Children join a toy's wires at three terminals on this lid, pressing in caps with up to 20 N, and no metal object laid across the terminals may short them. From its top face over the room's rear edge (x port, y aft), it closes an opening 40.6 mm wide that runs forward to y −22.3, resting on posts with 1.8 mm pegs at (17, −18.5), (11, −3.2), (−16.5, −3.8) and (−17, −18.5); a switch beneath has its top 4.1 mm down, behind a window 8.4 mm wide at y −8.5 in the port wall. Each terminal is a brass rivet 4 mm across and 6.3 mm long between its 5.8 mm flange and 4.7 mm flare, each cap is 7.8 mm across, and three 1 mm leads come up at the front; 100,000 lids a year, in splash.

Each rivet goes in from below and is flared inside its post. The posts stand 6.3 mm high and the flares sit 0.9 mm below their tops, so metal laid across them touches only plastic. A pitch of 12 mm leaves 4.2 mm between caps for small fingers.

The plate is 1.2 mm of ABS, moulded with the posts. Pegs through four 2 mm holes are staked over it, and a tongue on the port side closes the window and holds the switch down. A notch 5 mm wide lets the leads up.

The weak place is the middle post. A 20 N push over a span of about 32 mm gives 160 N·mm on the 19.8 mm of plate behind the notch, or about 34 MPa. ABS takes about 40, so the caps' push needs testing; a thicker plate would help if they turn out stiff.

The model, in CadQuery:

```python
"""Terminal lid. Origin on its top face, over the room's rear edge; x points to port, y aft."""

import cadquery as cq

WALL = 1.2
DRAFT, ROUND_DRAFT = 0.6, 1
PLAY = 0.2  # running fits, on the diameter
TERMINAL_X, TERMINAL_L, TERMINAL_H, TERMINAL_CORNER = 21.5, 23.5, 15, 4
PEGS = [(17, -18.5), (11, -3.2), (-16.5, -3.8), (-17, -18.5)]
PEG_D = 1.8
POST_PITCH, POST_Y, POST_D, POST_H = 12, -14, 6.8, 6.3
POSTS_X = (-POST_PITCH, 0, POST_PITCH)  # red, blue, black
LINER_SUNK = 1.2  # no metal laid across the posts reaches the liners
LINER_D = 4
LINER_FLARE_D = 4.7
SWITCH_Y = -8.5
SWITCH_Z = 8
SWITCH_H = 5.8
SWITCH_FACE = TERMINAL_X - WALL - 0.2
WINDOW_W = 8.4
LEAD_NOTCH_W = 5
LEAD_NOTCH_L = 3.6


def level(z, way=1):
    """A workplane at height z that looks up or down; x runs the same way on both."""
    return cq.Workplane(cq.Plane((0, 0, z), (1, 0, 0), (0, 0, way)))


def pad(x, y, z, corner=0, draft=DRAFT):
    """A drafted block between two x and two y: full size at z[0], narrower at z[1]."""
    way = 1 if z[1] > z[0] else -1
    block = (
        level(z[0], way)
        .center(sum(x) / 2, way * sum(y) / 2)
        .rect(abs(x[1] - x[0]), abs(y[1] - y[0]))
        .extrude(abs(z[1] - z[0]), taper=draft)
    )
    if corner:
        block = block.edges("not #Z").fillet(corner)
    return block


def bosses(points, d, z, draft=ROUND_DRAFT):
    """Drafted rounds: diameter d at z[0], narrower at z[1]."""
    way = 1 if z[1] > z[0] else -1
    return (
        level(z[0], way)
        .pushPoints([(x, way * y) for x, y in points])
        .circle(d / 2)
        .extrude(abs(z[1] - z[0]), taper=draft)
    )


def about(middle, size):
    return middle - size / 2, middle + size / 2


posts = [(x, POST_Y) for x in POSTS_X]

lid = pad(
    about(0, 2 * (TERMINAL_X - WALL - 0.1)),
    (WALL + 0.1 - TERMINAL_L, -0.1),
    (0, -WALL),
    corner=TERMINAL_CORNER - WALL,
)
# The tongue closes the window and holds the switch down
lid = lid.union(
    pad(
        (SWITCH_FACE - 1, TERMINAL_X),
        about(SWITCH_Y, WINDOW_W - PLAY),
        (0, SWITCH_Z + SWITCH_H / 2 - TERMINAL_H),
    )
)
lid = (
    lid.union(bosses(posts, POST_D, (0, POST_H)))
    .cut(bosses(posts, LINER_D + 1.5 * PLAY, (-WALL, POST_H), draft=DRAFT))
    .cut(bosses(posts, LINER_FLARE_D + PLAY, (POST_H, POST_H - LINER_SUNK)))
    .cut(bosses(PEGS, PEG_D + PLAY, (0, -WALL), draft=0))
)
# The three leads come up through this notch
lid = lid.cut(
    pad(
        about(0, LEAD_NOTCH_W),
        (-TERMINAL_L, LEAD_NOTCH_L - TERMINAL_L),
        (-WALL, 0),
        corner=0.8,
    )
)

result = lid
```
